- Far plate of the elbow bracket in a lamp arm built from two parallelograms. It joins the lower arm to the upper one and holds the elbow servo.
- Datum: the lower bar's pivot; x forward, z up. The other pivots are the lower link (35, −15), upper link (62, 14) and upper bar (48, 51). All are 4 mm sleeves, over which this plate is slid last.
- Servo: case 40.4 × 20 mm, flange holes 49.5 × 10, output 10.1 from one end, 26.7 deep behind its flange. The fork is 29 mm wide inside.
- The servo's output must lie 45 mm from the upper bar's pivot.
- Loads: 64 N along the lower link, shared with the plate opposite; 1.75 N·m from a stalled servo.
- It rides on the arm, so weight matters.
- Dry room. Quantity: 10 yearly.

Four pivots and a servo in one plane suit a flat plate: 5 mm plywood, laser cut, with bolt holes drilled and pivots reamed to 4.05 mm in a jig.

The servo is too long for the fork, so its case passes through the plate. I put the output at (31.1, 9.3). The case then lies in the middle of the four pivots, centred near (38, 17), and the plate hardly grows to hold it.

The outline stands 5.5 mm round the four pivots. On its own it would leave under 1 mm beside one flange hole. A rounded field of 58.5 × 24 mm, turned with the servo, is added for that, and reaches 4.5 mm past the hole centres. The narrowest strip between the window and the plate's edge is about 4 mm.

The window has 0.25 mm of play a side and a notch for the lead. The pivots have a lead-in on the inner face, where the sleeves enter.

The model, in FreeCAD:

```python
"""Elbow servo plate, drawn flat from the lower bar's pivot: x is forward, y is the brief's z (up), and z runs from the outer face at 0 to the inner face at 5."""

import math

import FreeCAD as App
import Part
from FreeCAD import Vector


def polar(radius, angle, centre=(0, 0)):
    a = math.radians(angle)
    return Vector(*centre) + Vector(radius * math.cos(a), radius * math.sin(a), 0)


LOWER_ANGLE = 126.3
M3_CLEAR = 3.4
LEAD_IN = 0.4
PLY = 5  # birch
BAR_LENGTH = 280
PIVOT_HOLE = 4.05
LOWER_SPREAD = Vector(35, -15, 0)  # from a driven bar's pivot to the link bar's
UPPER_SPREAD = Vector(14, -37, 0)
ELBOW_STEP = Vector(48, 51, 0)
PLATE_RIM = 5.5
SHOULDER = Vector(10, 97, 0)
KNEE = polar(BAR_LENGTH, LOWER_ANGLE, SHOULDER)  # top of the driven lower bars
ELBOW = KNEE + ELBOW_STEP
MODULE = 2.5
GEAR_TEETH, PINION_TEETH = 24, 12
ARM_CENTRES = MODULE * (GEAR_TEETH + PINION_TEETH) / 2
ELBOW_MESH = 248
ELBOW_SERVO_ANGLE = 227
ELBOW_PINION = polar(ARM_CENTRES, ELBOW_MESH, ELBOW)


class STANDARD:  # 25-tooth spline
    length = 40.4
    width = 20
    pitch = 49.5
    across = 10
    nose = 10.1


WINDOW_PLAY, LEAD_NOTCH = 0.5, (1.5, 5)


def centred_box(length, width, x):
    return Part.makeBox(length, width, PLY, Vector(x - length / 2, -width / 2, 0))


def rim_plate(corners, rim):
    """A plate that stands rim wide round its bolts."""
    outline = Part.Face(Part.makePolygon(corners + corners[:1]))
    return outline.makeOffset2D(rim).extrude(Vector(0, 0, PLY))


def case_middle(servo):
    return servo.nose - servo.length / 2


def ear_holes(servo):
    return [Vector(case_middle(servo) + x * servo.pitch / 2, y, 0) for x in (-1, 1) for y in sorted({-servo.across / 2, servo.across / 2})]


def servo_window(servo):
    """The cut-out for a servo's case; the standard size goes in foot first, and has a notch for its lead."""
    window = centred_box(servo.length + WINDOW_PLAY, servo.width + WINDOW_PLAY, case_middle(servo))
    if servo.across:
        notch = centred_box(2 * LEAD_NOTCH[0], LEAD_NOTCH[1], servo.nose + WINDOW_PLAY / 2)
        window = window.fuse(notch).removeSplitter()
    return window


def above(point, z):
    return App.Placement(Vector(point.x, point.y, z), App.Rotation())


def below(point, z):
    return above(point, z) * App.Placement(Vector(), App.Rotation(Vector(1, 0, 0), 180))


def pivot_holes(points, from_below=False):
    """Reamed for the sleeves, with a lead-in on the face that they enter."""
    bore = Part.makeCylinder(PIVOT_HOLE / 2, PLY - LEAD_IN, Vector(0, 0, -PLY))
    lead_in = Part.makeCone(PIVOT_HOLE / 2, PIVOT_HOLE / 2 + LEAD_IN, LEAD_IN, Vector(0, 0, -LEAD_IN))
    hole = bore.fuse(lead_in)
    places = [below(p, 0) if from_below else above(p, PLY) for p in points]
    return [hole.transformed(place.toMatrix()) for place in places]


with_servo = True

bolts = [Vector(), LOWER_SPREAD, ELBOW_STEP + UPPER_SPREAD, ELBOW_STEP]
seat = App.Placement(ELBOW_PINION - KNEE, App.Rotation(Vector(0, 0, 1), ELBOW_SERVO_ANGLE))

plate = rim_plate(bolts, PLATE_RIM)
if with_servo:
    mount = centred_box(STANDARD.pitch + 9, STANDARD.width + 4, case_middle(STANDARD))
    mount = mount.makeFillet(5, [e for e in mount.Edges if e.BoundBox.ZLength > PLY / 2])
    plate = plate.fuse(mount.transformed(seat.toMatrix())).removeSplitter()

    openings = [servo_window(STANDARD)]
    openings += [Part.makeCylinder(M3_CLEAR / 2, PLY, p) for p in ear_holes(STANDARD)]
    for opening in openings:
        plate = plate.cut(opening.transformed(seat.toMatrix()))

for hole in pivot_holes(bolts, not with_servo):
    plate = plate.cut(hole)

result = plate
Part.show(result)
```
